A robot's cast base is open below, and this part closes it against dust and spray while letting the room breathe and drain. It fits a machined recess 454 mm across, whose face lies 9 mm above the floor, against a 1 mm gasket with a 400 mm opening, and is held at twelve M6 threads on a 420 mm circle, every 30° from 15°, by screws whose heads stand 3.3 mm high; a press-in breather for a 12 mm hole goes at x 170, y 70 from the recess's centre. It carries only its own weight and the gasket's squeeze, must stay clear of the floor, and is needed 300 times a year.

This is a flat lid with almost no load, so a disc of 3 mm mild steel is enough. Laser cutting makes the outline and all thirteen holes in one pass, with no bend or thread. Powder coating keeps rust off the underside.

The disc is 452 mm across, which leaves 1 mm all round in the recess. The height adds up as 1 mm gasket, 3 mm plate and 3.3 mm screw head: 7.3 of the 9 mm, so 1.7 mm stays free above the floor.

The screw holes are 6.6 mm. Neighbouring screws stand 109 mm apart, and the sheet between them has to press the gasket. Outside each hole 12.7 mm of plate remains. The breather's hole edge reaches 190 mm from the centre, inside the gasket's 200 mm opening radius. The plate weighs about 3.8 kg, so one person can hold it up while starting the screws.

The part in CadQuery (millimetres):

```python
"""Bottom plate."""

import math
import cadquery as cq

CLEAR = {3: 3.4, 4: 4.5, 5: 5.5, 6: 6.6, 8: 9, 10: 11, 12: 13.5, 16: 18.5}

BOTTOM_PLATE, BOTTOM_SHEET, BOTTOM_ANGLES = 452, 3, range(15, 360, 30)
BREATHER, BREATHER_AT = 12, (170, 70)  # in the bottom plate
thick = BOTTOM_SHEET
opening = BREATHER
at = BREATHER_AT

result = (
    cq.Workplane("XY")
    .circle(BOTTOM_PLATE / 2)
    .polarArray(210, BOTTOM_ANGLES[0], 360, len(BOTTOM_ANGLES))
    .circle(CLEAR[6] / 2)
    .pushPoints([at])
    .circle(opening / 2)
    .extrude(thick)
)
```
